Two covers, one turned half round to the other, close the flanks and deck of a low robot between its end hoods. Datum: robot centre, heights from the floor; this one is at +x, and y runs rearward. 400 a year, indoors.

- End hoods begin at y = ±285.
- Deck supports at 281 mm height. M10 threads at (362, ±237.5); pins with 7 mm shoulders and wider heads at (25, ±272).
- M5 threads in a skirt at x = 394.5, 37 mm up, at y = ±130 and ±270.
- A turntable, 450 mm across, passes through the deck.
- A load plate comes down to 290 mm over |x| < 335. The cover must come off then, with the pins in place.
- A scanner at the front corner looks back along the flank, through a channel 23.6 mm high, centred 127 mm up, as far as y = 30.
- Carts and feet knock against it.

Flank and half the deck can be one sheet, because the cover has to leave sideways under the load plate. I use 1.5 mm DC01, which stands knocks better than plastic and takes powder coating. Two 45° bends form an 18 mm bevel, so no sharp edge runs along the top.

The deck reaches to 0.5 mm from the middle, where the other cover meets it. It has half of a 460 mm hole, 5 mm clear of the turntable. At the pins, 8 mm slots open toward the middle, so the sheet slides beneath their heads. The screws that do come out are the two M10 at x = 362, beyond the load plate, and four M5 low on the flank.

The scanner's opening runs from the front edge to y = 30. The length is 568 mm, which leaves 1 mm to each hood. All holes are laser-cut in the flat before bending.

The part in OpenSCAD (millimetres):

```openscad
// Side cover.

$fn = 96;

HALF_W = 400;
HALF_L = 575;
SHELL = 3;
SLOT_Z = 114;
HOOD_Z = 140;
DECK_Z = 284;
BEVEL = 18;
BLEND = 8;
SEAM_Y = 285;
SEAM_GAP = 1;
SIGHT_END = 30;
LINER_T = 1;
LINER_PLAY = 0.2;
LINER_Z = [SLOT_Z + LINER_PLAY + LINER_T, HOOD_Z - LINER_PLAY - LINER_T];
COVER_T = 1.5;
DECK_HOLE_R = 230;
GROUND = 25;
RIM_INSET = 5.5;
RIM_X = HALF_W - RIM_INSET;
SILL_Z = 37;
SILL_SCREWS = [-270, -130, 130, 270];
BAY_Y = 250;
FLANGE_Z = DECK_Z - SHELL;
COVER_PIN = [25, 272];
PIN_SLOT = 8;
LUG = 25;
LUG_X = 362;
LUG_Y = BAY_Y - LUG / 2;
CLEAR_M10 = 11;  // ISO 273

x = RIM_X + COVER_T;
top = FLANGE_Z + COVER_T;
eps = 0.1;

// A rectangle with round corners.
module window(x0, x1, y0, y1, r) {
    translate([x0 + r, y0 + r])
        offset(r = r)
            square([x1 - x0 - 2 * r, y1 - y0 - 2 * r]);
}

// The centre lines of the bends, with the ends run on past the sheet.
module bend_core() {
    run = 50;
    offset(delta = -BLEND)
        polygon([
            [-run, GROUND - run],
            [x, GROUND - run],
            [x, top - BEVEL],
            [x - BEVEL, top],
            [-run, top]
        ]);
}

// The section of the bent sheet, x across and z up.
module section() {
    intersection() {
        difference() {
            offset(r = BLEND) bend_core();
            offset(r = BLEND - COVER_T) bend_core();
        }
        translate([SEAM_GAP / 2, GROUND])
            square([x, top]);
    }
}

module deck_holes() {
    cylinder(r = DECK_HOLE_R, h = COVER_T + 2 * eps, $fn = 360);
    linear_extrude(COVER_T + 2 * eps)
        for (side = [1, -1]) {
            hull()
                for (end = [1, -1])
                    translate([end * (COVER_PIN[0] + 1), side * COVER_PIN[1]])
                        circle(d = PIN_SLOT);
            translate([LUG_X, side * LUG_Y])
                circle(d = CLEAR_M10);
        }
}

module side_holes() {
    linear_extrude(COVER_T + 2 * eps) {
        for (y = SILL_SCREWS)
            translate([y, SILL_Z])
                circle(3);
        window(-HALF_L, SIGHT_END, LINER_Z[0], LINER_Z[1], 3);
    }
}

module side_cover() {
    difference() {
        rotate([90, 0, 0])
            linear_extrude(2 * (SEAM_Y - SEAM_GAP), center = true)
                section();
        translate([0, 0, top - COVER_T - eps])
            deck_holes();
        translate([x - COVER_T - eps, 0, 0])
            rotate([90, 0, 90])
                side_holes();
    }
}

side_cover();
```
